On each side of a steel block that rides on a crane's lift screw, a pin hands the lifting force to a 12 mm link plate lying flat on the block. The block has a blind 32 mm hole, 18 mm deep, and the plate a 28 mm hole in line with it; the plate is screwed on afterwards, and the pin may not stand out beyond its outer face. With the hook caught fast and the drive stalled, each pin carries 33.5 kN across its axis, in an oily bay; 400 are needed a year.

Screws alone would carry this force by friction, so the pin takes it in shear and the screws only hold the plate on.

It has two diameters. The thick end, 32.04 mm, is a press fit in the block. The neck, 27.97 mm, slips into the plate, so the plate can be fitted and removed by hand. The step between them is larger than the plate's hole and shuts the pin in, with no clip or thread. It stays 0.2 mm below the block's face, so the plate seats on the block and not on the pin. The whole pin is 30 mm long and ends flush with the plate.

The neck sees 33.5 kN / 607 mm² = 55 MPa in shear, and the plate's hole about 109 MPa of bearing pressure. Quenched and tempered 42CrMo4 bar suits both, and the pin is turned and drilled complete and parted off. Both ends are chamfered to enter their holes.

A 3 mm hole runs right through the pin along its axis. Pressed into its blind hole, a solid pin would shut in air and oil, which can hold it off the bottom by more than the 0.2 mm, so that the plate would seat on the step and the neck would stand out. The hole takes only 7 mm² from the neck. The ram that presses the pin in has a groove across its face, so that it doesn't cover the hole.

The model, in FreeCAD:

```python
"""Nut pin. Tight in the block; the link plate slips over its neck and shuts it in."""

import FreeCAD as App
import Part
from FreeCAD import Vector

PLATE_T = 12
NUT_PIN_D = 32
NUT_PIN_NECK = 28
NUT_PIN_IN = 18
NUT_PIN_VENT = 3  # lets air and oil out of the block's blind hole
END_PLAY = 0.2
HEAVY = 0.04
SLIP = 0.03


def half_section(points):
    """(radius, z) corners on the XZ plane."""
    corners = [Vector(r, 0, z) for r, z in points]
    return Part.Face(Part.makePolygon(corners + corners[:1]))


tight, slack, shoulder, end = (NUT_PIN_D + HEAVY) / 2, (NUT_PIN_NECK - SLIP) / 2, NUT_PIN_IN - END_PLAY, NUT_PIN_IN + PLATE_T
vent = NUT_PIN_VENT / 2
section = half_section([(vent, 0), (tight - 1, 0), (tight, 2), (tight, shoulder), (slack, shoulder), (slack, end - 1), (slack - 1, end), (vent, end)])
pin = section.revolve(Vector(0, 0, 0), Vector(0, 0, 1), 360)

result = pin
Part.show(result)
```
